Job: a flexible, leak-free wall between oil and air in a reservoir whose piston travels 216 mm with hardly any friction.

z = 0 is the top face of the oil cup. The cup's bore is 119 mm, and a cover continues that bore above it. The outer edge is clamped in a recess of 127 mm diameter with its floor at z = -3, in a gap of 1.6 mm. The piston is 110 mm in diameter, with a 4 mm radius round its lower edge. Its underside moves from z = -108 to z = +108. In its middle a stop of 14 mm diameter passes through your part, and a second clamping gap of 1.6 mm reaches out to 26 mm diameter, 0.6 mm of it sunk into the piston's underside. A plate of 108 mm diameter backs the crown, 1 mm under the piston.

The oil is a mineral one, 35 to 185 mbar above the air, never below it. Expect a few hundred slow strokes between 0 and 40 °C. We need 60 a year.

A sliding seal would add friction, so the wall rolls: a deep top hat whose side turns over between piston and bore. It is compression moulded in nitrile, which suits mineral oil, with a polyester fabric in the air side so that it bends but doesn't stretch lengthwise. Round its girth the fabric must give by 8 %, since wall that lies on the piston at 110 mm diameter rolls over onto the bore at 119 mm. So it has to be a cloth made for rolling diaphragms, woven or knitted, which gives all round the hat but not along its side.

The gap between piston and bore is 4.5 mm. A wall of 1 mm lies on both sides of it and leaves 2.5 mm inside the fold.

I mould it in its lowest position. The crown lies under the piston at z = -108, the side climbs to a fold at z = 3, and comes down to the rim. With the rim midway in the stroke, the same length of wall serves both ends of travel.

Rim and hub are 2 mm thick, so each 1.6 mm gap squeezes them by 20 % and seals without a separate ring. Over the rim's width of 3.6 mm the squeeze pushes out 1.4 mm² of its section. The rim ends 0.4 mm short of its recess, which takes 0.6 mm² of that; the rest bulges about 0.5 mm into the bore, where the fold leaves 2.5 mm free.

The model, in CadQuery:

```python
"""Diaphragm."""

import cadquery as cq

STROKE = 216  # the piston's whole travel, half of it on each side of z = 0
CUP_R = 59.5
SEAT_R = 63.5
SEAT_DEEP = 3
PISTON_R = 55
DIAPHRAGM_T = 1
DIAPHRAGM_RIM = 2
STOP_R = 7
HUB_R = 13
CROWN_Z = -STROKE / 2


def outline(points):
    """A sketch through corners (x, y), or (x, y, radius) where they are rounded."""
    corners = [p[:2] for p in points]
    sketch = cq.Sketch().polygon([*corners, corners[0]])
    for x, y, radius in (p for p in points if len(p) > 2):
        sketch.reset().vertices(cq.selectors.NearestToPointSelector((x, y, 0))).fillet(radius)
    return sketch.reset()


def section(outside, inside):
    """Half the section of a round piece; both lists run the same way in (radius, z)."""
    return cq.Workplane("XZ").placeSketch(outline([*outside, *inside[::-1]]))


def diaphragm_walls():
    """The oil side and the air side of the rolling diaphragm, from its centre to its rim."""
    # a polyester fabric is moulded into its air side
    t, fold = DIAPHRAGM_T, 3
    oil = [(STOP_R + 0.5, CROWN_Z - t), (PISTON_R + t, CROWN_Z - t, 4 + t), (PISTON_R + t, fold - t, 1.2), (CUP_R - t, fold - t, 1.2), (CUP_R - t, -SEAT_DEEP, 1), (SEAT_R - 0.4, -SEAT_DEEP)]
    hub = CROWN_Z - t + DIAPHRAGM_RIM
    air = [(STOP_R + 0.5, hub), (HUB_R - 1.5, hub), (HUB_R - 1.5, CROWN_Z), (PISTON_R, CROWN_Z, 4),
           (PISTON_R, fold, 1.2 + t), (CUP_R, fold, 1.2 + t), (CUP_R, DIAPHRAGM_RIM - SEAT_DEEP), (SEAT_R - 0.4, DIAPHRAGM_RIM - SEAT_DEEP)]
    return oil, air


diaphragm = section(*diaphragm_walls()).revolve(360, (0, 0, 0), (0, 1, 0))

result = diaphragm
```
